A field instrument's tripod has three upright leg plates, each 4 mm thick, standing radially at 120° and starting 4 mm from the stand's vertical axis. We need the piece that joins two neighbouring legs at the hub; three of them close the ring, so every plate is held on both faces.

Each plate has four holes for M8 bolts, 28 mm from the axis, at heights of 165, 244, 323 and 402 mm above ground. Keep between heights 111 and 441 mm, where the plate's flat ends, and within 62 mm of the axis, where a cut-out begins.

The worst foot load is 850 N upward, 680 mm out, which puts about 550 N m on a leg's joint, shared by the pieces on its two faces. The stand lives outdoors and is taken apart for transport. 180 a year.

The joint has to pass a moment in the leg's own plane, so height counts more than thickness. I make one strap 319 mm high, from 113 to 432 mm, that takes all four bolts of each leg.

Its half of the moment is 275 N m. On four bolts 79 mm apart, the outermost carries 275,000 × 118.5/31,205 = 1.04 kN. In 3 mm sheet that is 1,040/(8 × 3) = 43 MPa of bearing pressure, low for S235.

A laser-cut blank with a single bend does the job, with no weld. The limbs stand 120° apart and lie flat on the two plates; the inside radius is 3 mm, equal to the sheet. Each limb ends 43 mm from the axis, 15 mm past the bolt line and well short of the cut-out. The holes are 9 mm, which takes up the bend's error between the two rows. Powder coating protects it outdoors.

The part in FreeCAD (millimetres):

```python
"""Hub strap."""

import math
import FreeCAD as App
import Part
from FreeCAD import Vector

CLEAR = {2: 2.4, 3: 3.4, 4: 4.5, 5: 5.5, 6: 6.6, 8: 9}
LEG_T = 4
HUB_BOLT_X, HUB_BOLT_Z = 28, (165, 244, 323, 402)
STRAP_T, STRAP_BEND, STRAP_REACH, STRAP_Z = 3, 3, 43, (113, 432)

Z = Vector(0, 0, 1)


def on_leg(x, y, side):
    """A point of a leg's own plan, seen from the line midway between two legs."""
    return App.Rotation(Z, side * 60).multVec(Vector(x, -side * y, 0))


near, far = LEG_T / 2, LEG_T / 2 + STRAP_T

# Both bends share one centre, on the line midway between the legs
bend_x = (far + STRAP_BEND) / math.tan(math.radians(60))
centre = on_leg(bend_x, far + STRAP_BEND, 1)


def bend(y, radius, start):
    """The bend's arc at a distance y from the legs' middle planes, from one side to the other."""
    return Part.Arc(
        on_leg(bend_x, y, start),
        centre - Vector(radius, 0, 0),
        on_leg(bend_x, y, -start),
    ).toShape()


def arm(side, first, last):
    """The straight flanks and the end of one arm."""
    return Part.makePolygon([
        on_leg(bend_x, first, side),
        on_leg(STRAP_REACH, first, side),
        on_leg(STRAP_REACH, last, side),
        on_leg(bend_x, last, side),
    ])


section = Part.Face(Part.Wire([
    bend(near, STRAP_BEND + STRAP_T, 1),
    arm(-1, near, far),
    bend(far, STRAP_BEND, -1),
    arm(1, far, near),
]))
section.translate(Z * STRAP_Z[0])
strap = section.extrude(Z * (STRAP_Z[1] - STRAP_Z[0]))

holes = []
for side in (-1, 1):
    for z in HUB_BOLT_Z:
        place = on_leg(HUB_BOLT_X, far, side) + Z * z
        holes.append(Part.makeCylinder(CLEAR[8] / 2, STRAP_T, place, on_leg(0, -1, side)))

result = strap.cut(holes)
Part.show(result)
```
